- Job: hold both legs of a soft pump tube, up to 5 mm outside, laid in from the front.
- Datum: pump axis; heights forward from the base's flat face (mm). Room ahead: 15.
- Tube legs run along x at y = ±17, height 6.
- Two sprung jaws at x = -23.5, 4 wide, slide 3.5 along y and end at y = ±18.1. Each has a 2 wide fin and a 4 x 3 thumb tab that work from the front. Their springs seat at y = ±4.5.
- Base: 57 square with corners of radius 5; M3 thread at (-23.5, 0), from 4 behind the face; round key 5 across, 2 high, at (-16, -23.8); steel pin 3 across, 6 high, at (-17.5, 24.5).
- A latch lever sweeps the room beyond y = 21.2, at heights 2 to 3.5.
- Rotor: 35 across. The open bed's flat wall arrives at 63° to x near (-10, -28) and may push with 200 N, forward of height 4.2. The shut bed's round leg end reaches x = -8 at y = 24.5, and must stop 0.6 past that.
- Wiped with ethanol. 10,000 a year.

Slots, pockets and stops in one piece suit an ABS moulding with 2 mm outer walls; one slide forms both tube slots.

- Each slot is a keyhole: 5.7 round for the tube, with a 4 mm mouth that holds it in. The mouth slopes 25° on both sides, so the tube goes in and comes out without wedging. The outer end is flared.
- The jaw pockets open toward the base, which closes them. In the front wall a narrow slot passes the fin. A wider window passes the thumb tab only with the jaw drawn back, so jaws stay in when the holder is off.
- The inner edge follows an 18.5 radius, 1 mm clear of the rotor.
- A land angled at 63° meets the open bed's wall flat. A slot round the base's key carries that push, so the screw need not.
- The back is lowered by 5 mm beyond y = 21.2 for the lever.
- The screw head sits in a 6 mm counterbore.

The model, in CadQuery:

```python
"""Tube holder. z = 0 is its front and the base's face is at z = SPLIT, so the brief's heights are SPLIT - z."""

import math
import cadquery as cq

SIDE, CORNER = 57, 5
EDGE = 4  # radius round the front
SPLIT = 13
WALL = 2
RIB = 1.5
TAPER, DRAFT = 1, 0.5  # of walls, cores and round holes; of pockets and tube slots
SHUT_OFF = 3  # of the sides of windows, through which the mould's halves shut on each other
PLAY = 0.2
SLIDE = 0.3
M3_HOLE = 3.4
INSERT_AT = (-23.5, 0)
KEY_AT = (-16, -23.8)
KEY_D = 5
LEG_Y = 24.5
KNUCKLE_Z = 9
LEG_TOP = KNUCKLE_Z - PLAY
OPEN = 117
LEVER_Z = 9.5
LEVER_T = 1.5
TUBE_Z = 7  # the plane of the tube, and of the jaws and springs that work against it
HOLDER_X, HOLDER_R = -10.5, 18.5
TUBE_Y, TUBE_SLOT, TUBE_MOUTH, MOUTH_SLOPE = 17, 5.7, 4, 25
CORE_INNER, CORE_L = (-19.8, 7.5, -13, 12.8), 11.6
SHUT_STOP, OPEN_STOP = 2.1, (0.15, 1)  # how far they stand out of the holder's face
LEVER_ROOM_Y = 21.2
SCREW_SEAT = 4.5
SCREW_HEAD_HOLE = 6
JAW_Y = (8, 18.1)
JAW_T = 4
JAW_TRAVEL = 3.5
FIN_T = 2
TAB_L = 3
JAW_SPRING_Y = JAW_Y[0] - JAW_TRAVEL
JAW_OPEN = 3.2


def level(z):
    return cq.Workplane("XY", origin=(0, 0, z))


def flared_pocket(x, y, z, width, length, draft):
    """A pocket centred on x, y, with its floor at z, that widens upward."""
    growth = 2 * SPLIT * math.tan(math.radians(draft))
    return level(z + SPLIT).center(x, y).rect(width + growth, length + growth).extrude(-SPLIT, taper=draft)


def envelope():
    """The rounded front of the housing."""
    outline = cq.Sketch().rect(SIDE, SIDE).vertices().fillet(CORNER)
    return level(SPLIT).placeSketch(outline).extrude(-SPLIT, taper=TAPER).faces("<Z").edges().fillet(EDGE)


def tube_slots():
    """Two keyhole slots for the tube, flared at the outer face. The mouth slopes to its throat from the front and from the seat."""
    outside = cq.Workplane("YZ", origin=(-SIDE / 2, TUBE_Y, TUBE_Z))
    radius, throat, angle = TUBE_SLOT / 2, TUBE_MOUTH / 2, math.radians(MOUTH_SLOPE)
    slope = math.tan(angle)
    ledge_y, ledge_z = radius * math.cos(angle), -radius * math.sin(angle)
    front = -TUBE_Z - 1
    mouth = throat + (WALL + 1) * slope
    length = HOLDER_X + 1 + SIDE / 2

    seat = (
        outside.moveTo(0, -radius / math.sin(angle))
        .lineTo(ledge_y, ledge_z)
        .threePointArc((0, radius), (-ledge_y, ledge_z))
        .close()
        .extrude(length, taper=DRAFT)
    )
    neck = outside.center(0, front / 2).rect(2 * throat, -front).extrude(length, taper=DRAFT)
    funnel = (
        outside.polyline([(-mouth, front), (mouth, front), (0, WALL - TUBE_Z + throat / slope)])
        .close()
        .extrude(length, taper=DRAFT)
    )
    flare = cq.Workplane(
        obj=cq.Solid.makeCone(
            radius + 0.9, radius - 0.6, 1.5, cq.Vector(-SIDE / 2, TUBE_Y, TUBE_Z), cq.Vector(1, 0, 0)
        )
    )
    return seat.union(neck).union(funnel).union(flare).mirror("XZ", union=True)


def holder_body():
    """The holder before it is hollowed."""
    top = level(SPLIT)
    body = top.center(HOLDER_X - SIDE / 2, 0).rect(SIDE, SIDE + 2).extrude(-SPLIT, taper=TAPER)
    shut_stop = level(SPLIT).center(HOLDER_X, LEG_Y).rect(2 * SHUT_STOP, 3).extrude(-SPLIT, taper=TAPER)
    # a land that lies along the open bed's wall
    near, far = OPEN_STOP
    open_stop = (
        level(SPLIT)
        .center(HOLDER_X, -SIDE / 2)
        .polyline([
            (-far, 0),
            (near, 0),
            (far, (far - near) * math.tan(math.radians(180 - OPEN))),
            (far, 3.5),
            (-far, 3.5 + 2 * far),
        ])
        .close()
        .extrude(-SPLIT, taper=TAPER)
    )
    bore = level(SPLIT).circle(HOLDER_R).extrude(-SPLIT, taper=-TAPER)
    return body.union(shut_stop).union(open_stop).cut(bore).intersect(envelope())


def holder_windows():
    """Where the holder's back is lowered."""
    # room for the lever
    lever_room = flared_pocket(0, LEVER_ROOM_Y + 5, LEVER_Z - LEVER_T, 2 * SIDE, 10, SHUT_OFF)
    # the open bed may push only forward of height 4.2
    stop_end = flared_pocket(HOLDER_X - 0.5 + 1.5, -SIDE / 2, LEG_TOP, 3, 10, SHUT_OFF)
    return lever_room.union(stop_end)


x0, y0, x1, y1 = CORE_INNER
holder = holder_body()

# coring on both sides of each tube slot
inner_core = (
    level(SPLIT)
    .center((x0 + x1) / 2, (y0 + y1) / 2)
    .rect(x1 - x0, y1 - y0)
    .extrude(WALL - SPLIT, taper=TAPER)
    .cut(level(SPLIT).circle(HOLDER_R + RIB).extrude(WALL - SPLIT, taper=-TAPER))
)
# one takes the base's key, the other the catch pin's end
outer_core = (
    level(SPLIT)
    .center(KEY_AT[0] + (KEY_D + PLAY) / 2 - CORE_L / 2, KEY_AT[1])
    .slot2D(CORE_L, KEY_D + PLAY)
    .extrude(WALL - SPLIT, taper=TAPER)
)
holder = holder.cut(inner_core.mirror("XZ", union=True)).cut(outer_core.mirror("XZ", union=True))
holder = holder.cut(holder_windows())

# pockets for the jaws
pocket = flared_pocket(
    INSERT_AT[0], (JAW_SPRING_Y + JAW_Y[1]) / 2, WALL, JAW_T + SLIDE, JAW_Y[1] - JAW_SPRING_Y, DRAFT
)
holder = holder.cut(pocket.mirror("XZ", union=True))
# in the front, a slot for the fin, and a window that the tab passes only when the jaw is drawn back
for width, end in ((FIN_T, JAW_Y[1]), (JAW_T, JAW_Y[0] - JAW_OPEN + TAB_L + SLIDE / 2)):
    window = (
        level(WALL)
        .center(INSERT_AT[0], (JAW_SPRING_Y + end) / 2)
        .rect(width + SLIDE, end - JAW_SPRING_Y)
        .extrude(-WALL, taper=DRAFT)
    )
    holder = holder.cut(window.mirror("XZ", union=True))

holder = holder.cut(tube_slots())

# counterbored screw hole
for d, depth in ((M3_HOLE, SPLIT), (SCREW_HEAD_HOLE, -SCREW_SEAT)):
    holder = holder.cut(level(SCREW_SEAT).center(*INSERT_AT).circle(d / 2).extrude(depth, taper=-TAPER))

result = holder
```
